Patients hold this part while a hand crank turns; it must offer a slanted and an upright hold, because many can't turn their wrists. It plugs into a level, reamed socket, 17.5 mm H7, whose outside serves as a third hold, and is exchanged by carers. Measured from the socket's mouth, the socket is 58.4 mm deep, with an axle head 59 mm in. A 5 mm spring catch enters from the side at 50 mm, and an M5 screw presses on the other side at 45 mm. The socket itself turns freely on bearings. Outside, a foam hose with an 18 mm bore covers the part to 30 mm, and must stay within 150 mm of the mouth. The hand loads it with 150 N across the socket's axis, 97 mm out. Sweat and disinfectant reach it. 3,000 a year.

One bent tube gives both holds. I choose stainless 304, since the end that plugs in stays bare and meets sweat and disinfectant. The tube is 18 × 2 mm, to suit the foam.

Just outside the socket it bends 52° down for the slanted hold, then turns 136° up into the upright one. A last gentle bend of 15° follows the palm. The two tight bends have a 22 mm centre-line radius, only 1.2 diameters, so they need a mandrel. With foam the grip reaches 115 mm from the mouth.

The first 58.5 mm are ground to 17.46 mm h7, 0.04 mm under the socket, so the grip slides in without rattling much; the screw takes up the rest. A 5.2 mm cross hole takes the catch. As the socket turns freely, the catch carries little torque; its main job is to keep the tube from pulling out.

At the mouth, 150 N × 97 mm is 14.6 Nm. That gives 47 MPa in the ground section, against a yield of about 205.

The part in build123d (millimetres):

```python
"""Grip tube. It starts along X, where it is ground to fit its socket, and is bent in the XY plane. The socket's mouth is at X = 198, and Y points up."""

import math
from build123d import *

TUBE_WALL = 2
CATCH_Z = 148
GRIP_TUBE_D = 18
GRIP_START = 140
SOCKET_D, SOCKET_END, SOCKET_PLAY = 17.5, 198, 0.04  # the socket's bore, the place of its mouth on X, and the tube's play in it
GRIP_PATH = [(61, -52, 22), (54, 136, 22), (60, 15, 120), (28, 0, 0)]  # straight, then bend and its radius


def sin(angle):
    return math.sin(math.radians(angle))


def cos(angle):
    return math.cos(math.radians(angle))


def polar(radius, angle, centre=(0, 0)):
    return centre[0] + radius * cos(angle), centre[1] + radius * sin(angle)


def through(places, diameter, plane=Plane.XY):
    with Locations(plane), Locations(*places):
        Hole(diameter / 2, 400)


def rod_path(start, heading, steps):
    """The centre line of a bent rod in the XY plane: each step is a straight, then a bend and its radius."""
    with BuildLine() as path:
        for length, angle, radius in steps:
            end = polar(length, heading, start)
            Line(start, end)
            if angle:
                side = math.copysign(90, angle)
                centre = polar(radius, heading + side, end)
                start = polar(radius, heading - side + angle, centre)
                ThreePointArc(end, polar(radius, heading - side + angle / 2, centre), start)
                heading += angle
    return path.wire()


def swept(path, outside, bore=0):
    with BuildSketch(Plane(path @ 0, z_dir=path % 0)) as section:
        Circle(outside / 2)
        if bore:
            Circle(bore / 2, mode=Mode.SUBTRACT)
    sweep(section.sketch, path)


SKIN_START = SOCKET_END + 0.5

with BuildPart() as part:
    swept(rod_path((GRIP_START, 0), 0, GRIP_PATH), GRIP_TUBE_D, GRIP_TUBE_D - 2 * TUBE_WALL)
    with BuildSketch(Plane.YZ.offset(GRIP_START)):
        Circle(GRIP_TUBE_D)
        Circle((SOCKET_D - SOCKET_PLAY) / 2, mode=Mode.SUBTRACT)
    extrude(amount=SKIN_START - GRIP_START, mode=Mode.SUBTRACT)
    through([(CATCH_Z, 0)], 5.2)

result = part.part
```
